- Gives a robot arm's plastic cover a screw point at its rim. The cover's wall leans inward there, and its mould, which has no lifters, cannot form one. Five per arm, 7,500 a year.
- Datum: the cover's rim, z = 0, screw axis at the origin, wall toward +x.
- The cover, in PC-ABS, offers two ribs 7.1 apart and 1.3 thick. Up to z = 7 they begin at x = −2.95; above that they project to x = −4.45 as shoulders.
- Below: a metal frame with its face at z = 0, a recess Ø7.5 × 2 and a Ø3.4 hole. An M3 screw comes up through it.
- The cover comes off for service, so the thread must last.
- Someone may lift the arm by its cover: 100 N on one screw.

The piece has to join the cover for good, so it takes the same PC-ABS and is solvent welded between the ribs. It is a 7 mm cube with a 1.5 mm flange at the back, 9.6 wide. The flange closes against the ribs' ends and stops under their shoulders, which sets the height without a jig.

The screw pulls the boss on to the frame, and the weld holds the cover. Two faces, each 5.4 by 7 between the rounded corners, share 100 N, or 1.3 MPa. A pilot, 6.8 across and 2 long, drops into the frame's recess and places the cover before the screw goes in.

A thread cut in plastic would wear with every service, so a 4 mm hole runs right through for a heat-set M3 insert, 8 long. The sides draft 0.55°. The mould parts at the seating face and opens straight, with a small gate on the flange.

The part in CadQuery (millimetres):

```python
"""Cover boss."""

import math
import cadquery as cq


def slope(degrees):
    return math.tan(math.radians(degrees))


COVER_INSERT = (4, 8)
COVER_BOSS = 7
BOSS_PILOT = 2
BOSS_FLANGE = 1.5
COVER_RIB = 1.3
RIB_DRAFT = 0.55

profile = (
    cq.Sketch()
    .rect(COVER_BOSS, COVER_BOSS)
    .vertices()
    .fillet(0.8)
    .reset()
    .push([(0.5 - (COVER_BOSS + BOSS_FLANGE) / 2, 0)])
    .rect(BOSS_FLANGE, COVER_BOSS + 2 * COVER_RIB)
    .reset()
    .clean()
)

pilot_radius = (COVER_BOSS - 0.2) / 2
pilot = cq.Solid.makeCone(
    pilot_radius,
    pilot_radius - BOSS_PILOT * slope(3),
    BOSS_PILOT,
    pnt=cq.Vector(0, 0, 0),
    dir=cq.Vector(0, 0, -1),
)

boss = (
    cq.Workplane("XY")
    .placeSketch(profile)
    .extrude(COVER_BOSS, taper=RIB_DRAFT)
    .union(cq.Workplane(obj=pilot))
    .faces("<Z")
    .workplane(origin=(0, 0, 0))
    .hole(COVER_INSERT[0])
)

result = boss
```
